- Decoration: a gloss black field on each of four sloping tabs of a coloured ABS toy cage.
- Datum: the axis of an upright screw at the tab's narrow end; lengths are measured in plan from it, outward.
- The tab's face is flat and rises at 47 degrees. It is 7.7 mm wide at the datum, flares by 26 degrees on each side, and ends 8.7 mm out at the middle, where it runs into a round rim in the cage's colour, 48.7 mm in radius there. Towards the flanks the face meets the rim lower down, at a radius of 48.5 mm.
- A round nose, 4.9 mm in diameter, comes up through the face at the datum. The field must keep clear of it.
- A border of the cage's colour should stay visible along the flanks.
- Fitted by hand as the last step; handled by children, indoors.
- 800,000 a year.

A flat black field on a coloured moulding could be painted, but that needs masks and drying. A self-adhesive PET film, cut on a steel-rule die, brings its own gloss and sticks well to ABS.

The film lies on the slope, so lengths in plan are stretched by √(1 + tan² 47°) = 1.47. The patch follows the tab's flare, leaves about 0.8 mm of border along the flanks and ends 8 mm out, short of the rim in plan by 0.7 mm at the middle and 0.5 mm towards the corners. With an end 0.5 mm farther out, this gap would fall to 0.2 mm at the middle and to nothing towards the corners, so a patch placed slightly high would ride up the rim and lift. The border also hides small errors in placing it by hand. The patch is about 8.5 mm wide at the narrow end and 12.7 mm at the wide one, across its rounded corners.

At the narrow end a shallow bay clears the nose. An upright round cuts a sloping face in an ellipse, which reaches farther up the slope (3.6 mm from the axis) than to each side (2.45 mm), so the bottom of the bay lies 4.1 mm up the slope. The two corners at the wide end are rounded by 1.2 mm, as sharp corners of film lift first. A film that ran on down both sides of the nose, to 0.7 mm out, would end in two sharp horns only 0.6 mm wide. Two cutting rules, each 0.7 mm thick, can't stand that close, and such horns would soon lift. So the film starts square 2.5 mm out in plan, where it is 2.7 mm wide on each side of the bay, and the corners there are rounded by 0.8 mm. The film is 0.2 mm thick.

CAD program (CadQuery, mm):

```python
"""Tab patch. Glossy film, flat; x runs up the tab from the screw."""

import math
import cadquery as cq

SCREW_R = 40
TAB_SLOPE = 47
TAB_ROOT_W = 7.7
TAB_FLARE = 26
PATCH_T, PATCH_RIM, PATCH_END_R = 0.2, 0.8, 48  # the end stays clear of the rim, towards the corners too
BAY_W = 3.1  # where the film starts
NOSE_D = 4.9


def tan(degrees):
    return math.tan(math.radians(degrees))


stretch = math.hypot(1, tan(TAB_SLOPE))
root, tip = 2.5, PATCH_END_R - SCREW_R - 0.5  # nearer the screw, the film beside the nose would be too narrow to cut
half = [TAB_ROOT_W / 2 + x * tan(TAB_FLARE) - PATCH_RIM for x in (root, tip)]
nose = NOSE_D / 2 + 0.3
patch = (
    cq.Workplane("XY")
    .moveTo(root * stretch, half[0])
    .lineTo(tip * stretch, half[1])
    .threePointArc(((PATCH_END_R - SCREW_R) * stretch, 0), (tip * stretch, -half[1]))
    .lineTo(root * stretch, -half[0])
    .lineTo(root * stretch, -BAY_W / 2)
    .threePointArc((nose * stretch + 0.1, 0), (root * stretch, BAY_W / 2))
    .close()
    .extrude(PATCH_T)
)
patch = patch.edges("|Z").edges(">X").fillet(1.2)
patch = patch.edges("|Z").edges("<X").fillet(0.8)

result = patch
```
